A round lamp hangs under a thermal camera's housing on a robot's mast. This short piece joins the two and leads the lamp's cable up.

Requirements:
- Camera housing: Ø105 stainless tube, wall 4.25 mm, with a Ø16 hole in its underside.
- Lamp housing: Ø92 stainless, wall 4.75 mm, with a Ø16 hole in its top.
- The two housings' axes are parallel and 116 mm apart; the holes face each other.
- One 3 mm cable passes through.
- Both housings form one flameproof room with the passage between them, so the joint must be tight at 7 bar.
- The lamp weighs about 1.5 kg and tilts ±90° with the camera.
- Nothing may stick out into either housing.
- Hosed down; polished with its neighbours. Yearly need: 60.

The joint must be tight and permanent, so I weld it all round at both ends, and the stem is stainless 304 like the housings. It is a simple turned piece.

The distance between the housings' surfaces is 116 - (105 + 92) / 2 = 17.5 mm, which is the length of the Ø22 body. At each end a Ø15.9 spigot, 4 mm long, drops into the Ø16 hole and holds the parts in line for welding. It ends just short of both inner walls.

The body's ends are flat while the housings are round. At the rim of the Ø22 face the surface falls away by 1.2 mm on the camera side and 1.3 mm on the lamp's, and the weld fills that wedge. A saddle cut would save little filler and cost a milling step.

A Ø9 bore gives the 3 mm cable plenty of room and leaves a 6.5 mm wall, far stronger than 1.5 kg asks.

The model, in CadQuery:

```python
"""Lamp stem."""

import cadquery as cq

BARREL_D = 105
LAMP_DROP = 116
LAMP_D = 92
STEM_D = 22
STEM_SPIGOT = 16

STEM_L = LAMP_DROP - (BARREL_D + LAMP_D) / 2

spigot = STEM_SPIGOT - 0.1
stem = (
    cq.Workplane("XY", origin=(0, 0, -4))
    .circle(spigot / 2)
    .extrude(STEM_L + 8)
    .edges("%CIRCLE")
    .chamfer(0.5)
    .union(cq.Workplane("XY").circle(STEM_D / 2).extrude(STEM_L))
    .faces(">Z")
    .workplane()
    .hole(9)
)

result = stem
```
